Users fill a sprayer's HDPE tank from a bucket, through a strainer, and close it with a screw cap. The tank comes with a plain hole; this part gives it a threaded mouth.

Heights are from the tank's outer face, along the hole's axis.

- Hole: 94 mm, in a 3 mm wall. The joint must be permanent and tight against pesticide.
- Cap: M110 x 4 inside, 21.1 mm deep from its open edge to the gasket's seat. Its edge should stay 2 mm off the tank when shut.
- Gasket: 3 mm foam, from 96.5 to 110.5 mm across, to be squeezed 0.9 mm; about 110 N.
- Strainer: hangs by a flange 97 mm across and 1 mm thick; its basket is 84 mm wide just below. It lifts out by hand.
- Quantity: 400 a year.

The safest joint to an HDPE tank is a weld, so the neck is HDPE too. At 400 a year I turn it from thick-walled pipe; a mould for a threaded ring this size would cost more than it saves.

A spigot 93.8 mm across and 3 mm long drops into the hole and centres the ring. Above it a collar, 105 mm across and 6 mm high, lies on the tank and gives the weld its edge. The shut cap leaves only 2 mm of height for the bead there. Laid with 3 mm rod, it stands about 3 mm high, which would stop the cap 1 mm early and leave the gasket unsqueezed. So once the bead is cold, it is trimmed with a knife to 1.5 mm all round, which leaves 0.5 mm under the cap's edge; the land above starts 6 mm up and gives the blade room. The program draws the neck as it is turned, before welding. The M110 x 4 thread is cut on the land from 6 to 21 mm.

The height follows from the cap. Its gasket seat lies 23.1 mm up when the edge is 2 mm off the tank; less 3 mm of foam, plus 0.9 mm of squeeze, that makes 21 mm.

Inside, the bore is 99 mm and steps down to 88 mm at a height of 3 mm. The strainer's flange drops in with 1 mm of play all round and rests on that step.

CAD program (build123d, mm):

```python
"""Filler neck."""

from build123d import *

FILLER_HOLE = 94
FILLER_D = 110
FILLER_H = 21
FILLER_OUT = ((FILLER_HOLE / 2 - 0.6, -3), (FILLER_HOLE / 2 - 0.1, -2.5), (FILLER_HOLE / 2 - 0.1, 0), (FILLER_D / 2 - 2.5, 0), (FILLER_D / 2 - 2.5, 6), (FILLER_D / 2, 6), (FILLER_D / 2, FILLER_H - 2), (FILLER_D / 2 - 2, FILLER_H))
FILLER_IN = ((44, -3), (44, 3), (49.5, 3), (49.5, FILLER_H))


def turned(outside, inside=(), axis=Axis.Z):
    """A round body from its outside and its bore, both listed the same way along the axis. A bore that stops short is blind."""
    inside = list(inside)
    if not inside:
        inside = [(0, outside[0][1]), (0, outside[-1][1])]
    elif inside[-1][1] != outside[-1][1]:
        inside += [(0, inside[-1][1]), (0, outside[-1][1])]
    corners = [*outside, *inside[::-1]]
    with BuildPart() as body:
        with BuildSketch(Plane.XZ if axis == Axis.Z else Plane.XY):
            with BuildLine():
                Polyline(*(corners if axis == Axis.Z else [(a, r) for r, a in corners]), close=True)
            make_face()
        revolve(axis=axis)
    return body.part


with BuildPart() as neck:  # welded to the tank; the bead is then trimmed to 1.5 mm, as the shut cap's edge is 2 mm up
    add(turned(FILLER_OUT, FILLER_IN))

result = neck.part
```
